- One of two upright rods on which the spindle slide of a small engraver runs.
- Datum: the underside of the upper bracket.
- Upper bracket: 3 mm thick; lower plate: 2 mm thick, its upper face 95 mm below the datum. Both have reamed 6 mm holes on the rod's axis. The rod alone keeps them apart.
- The slide runs on sintered bronze bushes with an 8.04 mm bore, over 60 mm of stroke.
- Load on each rod at the lowest position, 91 mm down: 5 N sideways and 0.4 N m of tilt, the spindle's weight included. Take the lower plate as free to move.
- The bend of the rod should stay under 0.1 mm.
- Wood dust; must come apart for cleaning.
- 4,000 a year.

Bronze bushes want a hard, smooth partner, so I start from 8 mm hardened shaft and turn only the ends; the running surface stays as bought.

As a cantilever with 201 mm⁴, the rod bends 5 x 91³ / (3EI) + 400 x 91² / (2EI) = 0.07 mm.

Each end has a 5.98 mm spigot, which centres in the 6 mm hole with 0.02 mm of play. The shoulders are 95 mm apart and set the distance between bracket and plate. The spigots are 1.8 mm long, just less than the thinner plate, so an end screw clamps the plate on the shoulder and not on the spigot's tip.

M4 threads, 12 mm deep, take those screws. Both ends are alike, so the rod fits either way up. All outer edges are broken by 0.3 mm, which also spares the bushes at assembly.

CAD program (build123d, mm):

```python
"""Guide rod. z = 0 is the lower shoulder, on the lower plate; the datum, the underside of the upper bracket, is at z = 95."""

from build123d import *

ROD_D = 8
ROD_L = 95
ROD_THREAD = 12
SPIGOT_D, SPIGOT_L, SPIGOT_PLAY, ROD_EDGE = 6, 1.8, 0.02, 0.3  # the rods stand in holes that are reamed in the jig of the bushes' seats
UP = (Align.CENTER, Align.CENTER, Align.MIN)


def facing(point, z, x=None):
    return Location(Plane(point, x_dir=x, z_dir=z))


with BuildPart() as rod:
    Cylinder(ROD_D / 2, ROD_L, align=UP)
    chamfer(rod.edges().filter_by(GeomType.CIRCLE), ROD_EDGE)
    with Locations((0, 0, -SPIGOT_L)):
        Cylinder((SPIGOT_D - SPIGOT_PLAY) / 2, ROD_L + 2 * SPIGOT_L, align=UP)
    ends = rod.edges().group_by(Axis.Z)
    chamfer(ends[0] + ends[-1], ROD_EDGE)
    with Locations(facing((0, 0, -SPIGOT_L), (0, 0, -1)), Pos(0, 0, ROD_L + SPIGOT_L)):
        Hole(4 / 2, ROD_THREAD)
        Hole(3.3 / 2, ROD_THREAD + 3)

result = rod.part
```
